- Job: surround a propeller, hold its motor pod, and hang both from the hull of an underwater vehicle. Two per vehicle, one on each side, 6,000 a year.
- Datum: the duct's centre. Its axis leans 27° from upright, the top away from the hull.
- Propeller: 60 mm across, 8 mm below the centre along the axis. Thrust 15 N either way.
- Motor pod: three struts screw down 17 mm above the centre, at radius 29.2 mm, 16°, 136° and 256° from the inboard side.
- A 4 mm motor lead leaves inboard, 11 mm above the centre.
- Hull pillars: level tops 14.4 mm higher than the centre. Screws 44.2 mm inboard, 12 mm fore and aft, and one 60.2 mm inboard.
- The hull's bay is 70.6 mm across.
- An optional guard screws on 16 mm below the centre, at 135° and 225°.
- Seawater, sand, knocks.

Thrust in both directions and a hull bay of 70.6 mm give a ring 70 mm across and 40 mm long, with both mouths slightly flared. The bore leaves about 1.6 mm round the propeller tips. PC-ABS takes knocks, and moulding gives ring, strut lugs and mounting tongue in one piece.

The tongue is 3 mm thick and lies level on the pillars, so it meets the ring at 27°. At its first row of screws the thrust has a lever of 46.6 mm: 15 x 46.6 = 699 N mm. The plate alone, less its two holes, has a section modulus of 42 mm³, which gives 17 MPa. Two ribs under it bring that down.

The tongue's holes stand 27° to the draw and the guard's holes cross it, so both are drilled after moulding. A slot open to the upper rim lets the motor lead drop in without being threaded. The tongue is symmetrical fore and aft, so one mould serves both sides.

The model, in CadQuery:

```python
"""Rear duct. The origin is its centre, Z runs up its axis and X toward the hull; on the vehicle Z leans 27° outward."""

import math
import cadquery as cq

SIDES = (1, -1)  # starboard, port
DRAFT = 1
PILOT_29, PILOT_22 = 2.3, 1.75  # holes for thread-forming screws
CLEAR_3 = 3.4
CANT = 27
DUCT_R, DUCT_RIM_R, DUCT_MOUTH_R, DUCT_THROAT_R, DUCT_HALF = 35, 33.9, 32, 31.2, 20
STRUT_R, STRUT_CLOCK, STRUT_Z, LUG_Z = 29.2, 16, 17, 8
LEAD_Z, LEAD_SLOT = 11, 5.6
GUARD_ANGLES, GUARD_Z = (135, 225), 4 - DUCT_HALF  # holes for the screws of an optional guard
TONGUE, TONGUE_PITCH, TONGUE_REACH, TONGUE_TAIL = 3, 24, 13, 16
TONGUE_RIB_Y, TONGUE_RIB = 6, [(TONGUE_TAIL + 3, -2), (-8, -16), (-24, -16), (-24, -2)]


def sin(a):
    return math.sin(math.radians(a))


def cos(a):
    return math.cos(math.radians(a))


def tan(a):
    return math.tan(math.radians(a))


def post(at, tip, root, d, draft=DRAFT):
    """A drafted boss or core pin along Z, d across at its tip."""
    height = abs(root - tip)
    cone = cq.Solid.makeCone(d / 2, d / 2 + height * tan(draft), height, cq.Vector(*at, tip), cq.Vector(0, 0, root - tip))
    return cq.Workplane(obj=cone)


def pad(at, tip, root, w, h, draft=DRAFT):
    """A drafted rectangular rib, pad or pocket along Z, w x h at its tip."""
    grow = abs(root - tip) * tan(draft)
    return (
        cq.Workplane("XY", origin=(*at, tip))
        .rect(w, h)
        .workplane(offset=root - tip)
        .rect(w + 2 * grow, h + 2 * grow)
        .loft(ruled=True)
    )


# The top of the mounting tongue, between its screws. It lies level in the hull.
tongue_at = (
    DUCT_R + TONGUE_REACH * cos(CANT) + TONGUE / 2 * sin(CANT),
    0,
    -TONGUE_REACH * sin(CANT) + TONGUE / 2 * cos(CANT),
)
tongue_x = (cos(CANT), 0, -sin(CANT))
tongue_top = cq.Plane(origin=tongue_at, xDir=tongue_x, normal=(sin(CANT), 0, cos(CANT)))
tongue_side = cq.Plane(origin=tongue_at, xDir=tongue_x, normal=(0, -1, 0))
TONGUE_SCREWS = [(0, s * TONGUE_PITCH / 2) for s in SIDES] + [(TONGUE_TAIL, 0)]

# Outside of the ring
duct = (
    cq.Workplane("XZ")
    .moveTo(0, -DUCT_HALF)
    .lineTo(DUCT_RIM_R - 0.6, -DUCT_HALF)
    .lineTo(DUCT_RIM_R, 0.6 - DUCT_HALF)
    .radiusArc((DUCT_R, 0), -260)
    .radiusArc((DUCT_RIM_R, DUCT_HALF - 0.6), -260)
    .lineTo(DUCT_RIM_R - 0.6, DUCT_HALF)
    .lineTo(0, DUCT_HALF)
    .close()
    .revolve(360, (0, 0), (0, 1))
)

# Tongue and its ribs
edge = [(-24, TONGUE_PITCH / 2 + 7), (4, TONGUE_PITCH / 2 + 5), (TONGUE_TAIL + 2, TONGUE_RIB_Y + 2), (TONGUE_TAIL + 4.5, 4)]
duct = duct.union(
    cq.Workplane(tongue_top).polyline([(x, -y) for x, y in edge] + edge[::-1]).close().extrude(-TONGUE)
)
rib_shape = cq.Workplane(tongue_side).polyline(TONGUE_RIB).close().extrude(10, both=True)
for s in SIDES:
    rib = pad((50, s * TONGUE_RIB_Y), -DUCT_HALF, DUCT_HALF, 60, 1.9, draft=0.55)
    duct = duct.union(rib.intersect(rib_shape))

# Bore, and the slot for the lead
bore = (
    cq.Workplane("XZ")
    .polyline([
        (0, -DUCT_HALF),
        (DUCT_MOUTH_R + 0.5, -DUCT_HALF),
        (DUCT_MOUTH_R, 0.6 - DUCT_HALF),
        (DUCT_THROAT_R, LUG_Z),
        (DUCT_MOUTH_R, DUCT_HALF - 0.6),
        (DUCT_MOUTH_R + 0.5, DUCT_HALF),
        (0, DUCT_HALF),
    ])
    .close()
    .revolve(360, (0, 0), (0, 1))
)
duct = duct.cut(bore)
duct = duct.cut(pad((DUCT_THROAT_R + 1, 0), LEAD_Z - LEAD_SLOT / 2, DUCT_HALF + 1, 7, LEAD_SLOT))

# Lugs for the struts, with their pilot holes
lug = post((STRUT_R, 0), STRUT_Z, LUG_Z, 5.2).union(pad((STRUT_R + 1.7, 0), STRUT_Z, LUG_Z, 3, 4.8))
pin = post((STRUT_R, 0), LUG_Z - 1, STRUT_Z + 1, PILOT_22 - 0.1, 0.55)
for k in range(3):
    angle = STRUT_CLOCK + 120 * k
    duct = duct.union(lug.rotate((0, 0, 0), (0, 0, 1), angle))
    duct = duct.cut(pin.rotate((0, 0, 0), (0, 0, 1), angle))

# Drilled holes
guard_hole = cq.Workplane("YZ", origin=(DUCT_R, 0, GUARD_Z)).circle(PILOT_29 / 2).extrude(-4)
for a in GUARD_ANGLES:
    duct = duct.cut(guard_hole.rotate((0, 0, 0), (0, 0, 1), a))
duct = duct.cut(
    cq.Workplane(tongue_top).pushPoints(TONGUE_SCREWS).circle(CLEAR_3 / 2).extrude(TONGUE + 0.2, both=True)
)

result = duct
```
